- Closes the front of an actuator's tube and guides its sliding rod. Datum: the tube's front end face.
- Rod: 9 mm across, 150 mm stroke at 4 mm/s. No side load is rated, and the cap takes no thrust.
- Tube: outside a 16 mm circle with flats 12 mm apart; inside a guide 9.5 wide and 10.2 high.
- Two pins, 2.9 mm across, come through the flats 2.8 mm behind the datum and end 4.75 mm from the axis.
- At its hard stop the nut on the rod comes to 5.9 mm behind the datum.
- A contact spring 3.2 mm wide runs along one side of the rod almost up to the datum.
- The rod's bracket needs everything beyond 2.5 mm ahead of the datum.
- Spray to IP43, -10 to 50 °C. 50,000 a year.

With no thrust to carry, this is a guide bush with a means of staying in the tube. PA6 slides well on a metal rod and is moulded in one piece.

The plate is 2 mm thick and follows the tube's outline. Its bore is 9.1 mm, straight through the plate: close enough to guide the rod and to keep most spray out without a seal.

Two horns reach back into the tube, above and below the rod. They fill its guide in width and height, so they centre the bore. At 5.3 mm long they stop 0.6 mm short of the nut. Between them 5.1 mm stays open, which lets the contact spring pass.

Each horn has a 3.1 mm hole for its pin, 2.8 mm behind the plate. The bore widens by 0.5° between the horns, so that only the plate guides and the core draws out. Small chamfers on the horns' tips lead them into the tube.

The model, in build123d:

```python
"""Front cap. The plate's rear face lies at x = 0. Two horns fill the tube's guide without play, and the contact spring runs in between them."""

from build123d import *

STROKE = 150
PIN_CENTRES = 205
PIN_EDGE = 4.5  # pin hole to the tip of its eye
OVERRUN = 0.7  # end of the stroke to hard stop
LEAD_IN = 0.3
INNER_DRAFT = 0.5
REAR_PIN_X = -4.5
GEARBOX_X = 26.2
MOTOR_PLAY = 0.1
MOTOR_BOSS_L = 0.8
BEARING_W = 4
COUPLING_COLLAR_L = 0.8
COUPLING_X = GEARBOX_X + MOTOR_BOSS_L + MOTOR_PLAY
BEARING_X = COUPLING_X + COUPLING_COLLAR_L
SEAT_PLAY = 0.2
FRONT_RIB = 1.2
SEAT_X = BEARING_X - SEAT_PLAY / 2, BEARING_X + BEARING_W + SEAT_PLAY / 2
STOP_X = SEAT_X[1] + FRONT_RIB
TUBE_W, TUBE_H, TUBE_R = 16, 12, 1
TUBE_WALL, GUIDE_W, GUIDE_R = 0.9, 9.5, 0.5
GUIDE_H = TUBE_H - 2 * TUBE_WALL
NECK_H = 5.1
CAP_T = 2
EYE_L = 9.3  # closed, the eye alone stands out of the cap
CAP_FACE_X = REAR_PIN_X + PIN_CENTRES + PIN_EDGE - EYE_L
TUBE_X = 29.2  # the tube's rear end
TUBE_L = CAP_FACE_X - CAP_T - TUBE_X
CAP_PIN_BACK = 2.8
CAP_BORE, CAP_HOLE, CAP_GAP, HORN_EDGE = 9.1, 3.1, 0.6, 0.2  # the nut stops short of the cap, which takes no thrust
NUT_X = STOP_X + OVERRUN
NUT_L = 3.2
CAP_SPIGOT_L = TUBE_X + TUBE_L - (NUT_X + NUT_L + STROKE + OVERRUN) - CAP_GAP


def round_bar(x0, x1, d):
    """A cylinder along x."""
    with BuildPart() as bar:
        with BuildSketch(Plane.YZ.offset(x0)):
            Circle(d / 2)
        extrude(amount=x1 - x0)
    return bar.part


def tube_outline(grow=0):
    with BuildSketch() as outline:
        Circle(TUBE_W / 2 + grow)
        Rectangle(2 * TUBE_W, TUBE_H + 2 * grow, mode=Mode.INTERSECT)
        fillet([v for v in outline.vertices() if abs(v.Y) > 1], TUBE_R + grow)
    return outline.sketch


def cap_bore():
    """Straight in the plate, where it guides the rod; it widens between the horns."""
    with BuildPart() as bore:
        add(round_bar(0, CAP_T, CAP_BORE))
        with BuildSketch(Plane.YZ):
            Circle(CAP_BORE / 2)
        extrude(amount=-CAP_SPIGOT_L, taper=-INNER_DRAFT)
    return bore.part


with BuildPart() as cap:
    with BuildSketch(Plane.YZ):
        add(tube_outline())
    extrude(amount=CAP_T)
    fillet(cap.faces().sort_by(Axis.X)[-1].edges(), LEAD_IN)
    with BuildSketch(Plane(origin=(0, 0, 0), x_dir=(0, 1, 0), z_dir=(-1, 0, 0))):
        RectangleRounded(GUIDE_W, GUIDE_H, GUIDE_R + 0.2)
        Rectangle(TUBE_W, NECK_H, mode=Mode.SUBTRACT)
    extrude(amount=CAP_SPIGOT_L, taper=INNER_DRAFT)
    chamfer(cap.edges().group_by(Axis.X)[0], HORN_EDGE)
    add(cap_bore(), mode=Mode.SUBTRACT)
    with Locations((-CAP_PIN_BACK, 0, 0)):
        Hole(CAP_HOLE / 2)

result = cap.part
```
